- Presses a busbar against a copper strap so that the joint carries 160 A. At least 80 N is wanted.
- Datum: the strap's rear face, on which the bar lies, and the bar's upper edge.
- The bar is 5 mm thick, or 10 mm. For the thick one a spacer 4.8 mm long and 7.5 mm across goes under this part; otherwise it sits on top, under the screw head.
- Held by one M4 screw driven from behind, 5 mm above the edge; its head is 7 mm across.
- The switch is lowered onto the bars, so the bar enters from below and has to open the part by itself.
- A guard lies 17.7 mm above the edge.
- Must hold its force for years in a warm switchboard.
- 90,000 a year.

One strip does the job: a flat foot under the screw, a loop over the top, and fingers that come down behind the bar. Free, the fingers stand 2.9 mm from the strap, so a 5 mm bar springs them open by about 2 mm. Their tips flare to 5.4 mm, and the bar finds its own way in.

The screw is driven from behind, through the loop. An 8 mm gap therefore splits the strip into two fingers and passes both the screw head and the spacer.

Each finger is 6 × 1.2 mm. I estimate 105 N for the pair, still to be tested. At the top of the loop that gives 52 × 19.3 / 1.44 = about 700 MPa, which calls for hard stainless spring strip, type 301. It is pierced, forked and formed in one tool, with inside bends of 4.8 mm, four thicknesses.

The part in CadQuery (millimetres):

```python
"""Bar hook. Drawn free: a busbar springs its two fingers open by 2 mm over their ramps, and they press it onto the feed strap with about 105 N."""

import math
import cadquery as cq

SCREW_HOLE = 4.5
HOOK_WIDE = 20
HOOK_THICK = 1.2
HOOK_SCREW = 5
FORK_GAP = 8
FORK_ROOT = 9.5
# plane, path, thick, radius, wide
HOOK = ("YZ", [(HOOK_THICK / 2, 0.5), (HOOK_THICK / 2, 16), (18.5, 15), (2.4, -2.8), (5.9, -9.4)], HOOK_THICK, 4.8, HOOK_WIDE)


def strip_side(path, thick, radius, side):
    """Points along one side of a bent strip (1 left, -1 right): its start, three for each bend's arc, its end."""
    path = [cq.Vector(x, y, 0) for x, y in path]
    middle = radius + thick / 2
    shift = side * thick / 2

    def square_off(point, start, end):
        way = (end - start).normalized()
        return point + cq.Vector(-way.y, way.x, 0) * shift

    points = [square_off(path[0], path[0], path[1])]
    for before, corner, after in zip(path, path[1:], path[2:]):
        a = (before - corner).normalized()
        b = (after - corner).normalized()
        inward = (a + b).normalized()
        half = a.getAngle(b) / 2
        centre = corner + inward * (middle / math.sin(half))
        turn = 1 if a.cross(b).z > 0 else -1
        scale = (middle + turn * shift) / middle
        for on_arc in (
            corner + a * (middle / math.tan(half)),
            centre - inward * middle,
            corner + b * (middle / math.tan(half)),
        ):
            points.append(centre + (on_arc - centre) * scale)
    points.append(square_off(path[-1], path[-2], path[-1]))
    return [(p.x, p.y) for p in points]


def bent(plane, path, thick, radius, wide):
    left = strip_side(path, thick, radius, 1)
    right = strip_side(path, thick, radius, -1)[::-1]
    edge = cq.Workplane(plane).moveTo(*left[0])
    for i in range(1, len(left) - 1, 3):
        edge = edge.lineTo(*left[i]).threePointArc(left[i + 1], left[i + 2])
    edge = edge.lineTo(*left[-1]).lineTo(*right[0])
    for i in range(1, len(right) - 1, 3):
        edge = edge.lineTo(*right[i]).threePointArc(right[i + 1], right[i + 2])
    return edge.lineTo(*right[-1]).close().extrude(wide / 2, both=True)


screw_hole = cq.Workplane("XZ").center(0, HOOK_SCREW).circle(SCREW_HOLE / 2).extrude(-HOOK_THICK)

gap = (
    cq.Workplane("YZ")
    .polyline([
        (0, -20), (20, -20), (20, 20), (0, 20),
        (0, FORK_ROOT), (HOOK_THICK, FORK_ROOT), (HOOK_THICK, 0), (0, 0),
    ])
    .close()
    .extrude(FORK_GAP / 2, both=True)
)

hook = bent(*HOOK).cut(screw_hole).cut(gap)

result = hook
```
